- Job: quieten the exhaust of a vacuum ejector and turn the air along the top of the gripper pad, away from people's faces.
- Datum: centre of the Ø16 exhaust hole in the pad's flat top.
- The pad has two M3 threads, 8.5 deep, at (±23, 10).
- A sound-absorbing foam, 5 mm thick, has to be housed above the air's path.
- Room: a carrier bar begins 58 mm away toward −x, and the pad ends 69 mm away toward +x.
- The air must not be throttled below the exhaust hole's area.
- It moves with a robot arm and gets wiped down.
- 1,000 a year.

The pad's flat top can serve as the duct's floor, so the cover is a plain block with a channel milled in its underside. It is sawn from 6061 flat bar, 54 × 90 × 18.

The channel is 38 wide and 14 deep, and open at one end. With 5 mm of foam under its roof, 38 × 9 = 342 mm² remains for the air, against 201 in the exhaust hole. The air turns and runs 35 mm beside the foam to the mouth.

The side walls are 8 mm wide because a countersink for an M3 screw takes 7.3. Both screws go right through them into the pad, with their heads below the surface for wiping. The channel's closed corners have the cutter's 8 mm radius, and the roof is 4 mm.

Sharp outer edges would cut a hand that wipes the cover or is brushed by it as the arm moves. So the edges of the top, the upright corners and the mouth have a 0.5 mm chamfer, which only grazes the rims of the countersinks. The lower edges lie on the pad and stay square.

The model, in FreeCAD:

```python
"""Silencer cover. The origin is the middle of its underside, which lies at (0, 10) from the exhaust hole's centre."""

import FreeCAD as App
import Part
from FreeCAD import Vector

CLEARANCE = {2.5: 2.9, 3: 3.4, 4: 4.5, 5: 5.5, 6: 6.6, 8: 9, 12: 13.5}
SUNK_HEAD = 2.24  # ISO 10642: head over thread diameter
SUNK_BELOW = 0.3  # a countersunk head lies this far under the face
CUTTER_R = 8
EDGE_BREAK = 0.5
SILENCER = (54, 90, 18)
SILENCER_WALL = 8
SILENCER_ROOF = 4


def sink_d(m):
    return SUNK_HEAD * m + 2 * SUNK_BELOW


def sunk_hole(x, y, z, m, depth):
    over = 0.2
    d = CLEARANCE[m]
    sink = (sink_d(m) - d) / 2 + over
    hole = Part.makeCylinder(d / 2, depth + over, Vector(x, y, z - depth))
    head = Part.makeCone(d / 2, sink_d(m) / 2 + over, sink, Vector(x, y, z + over - sink))
    return hole.fuse(head)


def silencer_screws():
    return [(side * (SILENCER[0] - SILENCER_WALL) / 2, 0) for side in (1, -1)]


def silencer_room():
    """The duct in the silencer, open toward -y."""
    width, length = SILENCER[0] - 2 * SILENCER_WALL, SILENCER[1] - SILENCER_WALL
    room = Part.makeBox(width, length, SILENCER[2] - SILENCER_ROOF, Vector(-width / 2, -SILENCER[1] / 2, 0))
    corners = [e for e in room.Edges if e.CenterOfMass.y > 0 and abs(e.CenterOfMass.x) > 1]
    return room.makeFillet(CUTTER_R, corners)


cover = Part.makeBox(*SILENCER, Vector(-SILENCER[0] / 2, -SILENCER[1] / 2, 0))
cover = cover.cut(silencer_room())
above = [e for e in cover.Edges if e.CenterOfMass.z > 1]  # the lower edges lie on the pad
ends = [e for e in above if abs(abs(e.CenterOfMass.y) - SILENCER[1] / 2) < 0.001]
sides = [
    e for e in above
    if abs(abs(e.CenterOfMass.x) - SILENCER[0] / 2) < 0.001 and abs(e.CenterOfMass.z - SILENCER[2]) < 0.001
]
cover = cover.makeChamfer(EDGE_BREAK, ends + sides)  # before the countersinks, whose rims it grazes
for x, y in silencer_screws():
    cover = cover.cut(sunk_hole(x, y, SILENCER[2], 3, SILENCER[2]))

result = cover
Part.show(result)
```
